A 35 mm hollow shaft with a bevel pinion on its end runs through the neck of a robot wrist, and this piece holds two of its three 35 × 55 × 10 ball bearings; the third sits in a plate some 260 mm further back. Measured from the bevel gears' apex, the front bearing's face must lie at 56 mm and the rear one's at 169 mm. The neck offers an 86 mm bore from 71 to 163 mm, then a recess 91 mm wide up to 175 mm, of which a reducer's spigot fills the last 5 mm. The shaft carries up to 53 N m at 1,600 rpm in oil. Yearly need: 300.

The bevel mesh depends on both bearings being in line, and a cast neck is awkward to bore that deep. A separate sleeve lets both seats be ground in one holding. It is turned from C45 hollow bar.

The sleeve is 113 mm long, with a 10 mm deep seat at each end and a 50 mm bore between them, whose edges form the bearings' shoulders. The bearing centres are then 103 mm apart. With the sleeve in the neck, both seats are 0.011 mm tight.

Outside, the body is 0.06 mm smaller than the neck's bore, so it slides in. Only the 6 mm collar is a press fit, 0.04 mm tight. It goes down to the floor of the recess, which sets the sleeve's place endwise and leaves 1 mm to the reducer's spigot. The front 14 mm is reduced to 80 mm.

The collar alone can't hold the sleeve. At 53 N m the teeth push the pinion sideways with about 1,500 N, 130 mm in front of the collar, and rearward with 380 N, off the recess's floor. The collar presses with about 12 MPa over the 4.8 mm between its chamfers, so at a friction of 0.1 it holds some 1,600 N endwise, but at its radius of 45 mm at most 75 of the 200 N m that tip the sleeve. Held by that alone, the sleeve would rock in its 0.06 mm of play and could creep toward the spigot. So its body is bonded into the neck with a retaining compound that fills gaps of 0.15 mm. Over the 92 mm of the neck's bore, the tipping loads the bond with less than 2 MPa.

The sleeve goes in dry until the bevel mesh is right, and is bonded at its last fitting: after that only heat frees it, which costs the bearings. The compound is brushed on the clean body, not into the bore, so that none is pushed ahead into the front bearing.

The rear bearing sits inside the collar, and the same pressure closes its seat by about 0.01 mm. In a seat as narrow as the front one, that could take the last of the bearing's play. The rear seat is therefore ground 0.01 mm wider than the front one, to 54.999 mm.

The part in FreeCAD (millimetres):

```python
"""Bearing sleeve."""

import FreeCAD as App
import Part
from FreeCAD import Vector

PILOT_PLAY = 0.06
TIGHT = 0.04
BEARING_FIT = 0.011
HUB_FIT = 0.02


def bearing_seat(name):
    """The middle of M7 or, for a needle bearing, of P7."""
    return round(BEARINGS[name][1] - BEARING_FIT - (HUB_FIT if name[0] in "HN" else 0), 3)


A4_REDUCER_FLANGE_TO = 30
A5_PINION_BACK = 56
BEARINGS = {  # the ball bearings have the wider clearance C3, as their tight seats take 0.009 to 0.017 of it
    "61907": (35, 55, 10),
}
WRIST_FRONT = -205
NECK_REAR = WRIST_FRONT + A4_REDUCER_FLANGE_TO
NECK_BORE = 86  # the sleeve's body is bonded into it with retaining compound
SLEEVE_COLLAR_D, SLEEVE_COLLAR, SLEEVE_RECESS = 91, 6, 12  # the collar is pressed to the floor of its recess, 1 clear of the carrier's spigot
SLEEVE_END = SLEEVE_COLLAR - SLEEVE_RECESS - NECK_REAR
COLLAR_SQUEEZE = 0.01  # by which the pressed collar closes the rear bearing's seat


def steps(start, *lengths):
    """Corners of a stepped profile: where it starts, then (diameter, where that ends)."""
    starts = [start, *(end for _, end in lengths)]
    return [corner for (d, end), z in zip(lengths, starts) for corner in ((d, z), (d, end))]


outside = steps(A5_PINION_BACK, (NECK_BORE - 6, 70), (NECK_BORE - PILOT_PLAY, SLEEVE_END - SLEEVE_COLLAR), (SLEEVE_COLLAR_D + TIGHT, SLEEVE_END))
bore = steps(A5_PINION_BACK, (bearing_seat("61907"), A5_PINION_BACK + 10), (50, SLEEVE_END - 10), (bearing_seat("61907") + COLLAR_SQUEEZE, SLEEVE_END))


def chamfered(corners, side, size=0.6):
    """The corners with each square outer edge broken; side is 1 on an outside and -1 in a bore."""
    away = -side * 1000
    chain = [(away, corners[0][1]), *corners, (away, corners[-1][1])]
    out = []
    for before, (d, z), after in zip(chain, chain[1:], chain[2:]):
        if before[1] == z and after[0] == d and side * (d - before[0]) > 3.5 * size:
            out += [(d - 2 * side * size, z), (d, z + size)]
        elif after[1] == z and before[0] == d and side * (d - after[0]) > 3.5 * size:
            out += [(d, z - size), (d - 2 * side * size, z)]
        else:
            out.append((d, z))
    return out


def lathe_section(outside, bore):
    """The half section of a turned piece, with its chamfers."""
    corners = chamfered(outside, 1) + chamfered(bore, -1)[::-1]
    points = [Vector(d / 2, 0, z) for d, z in corners]
    return Part.Face(Part.makePolygon(points + points[:1]))


result = lathe_section(outside, bore).revolve(Vector(0, 0, 0), Vector(0, 0, 1), 360)
Part.show(result)
```
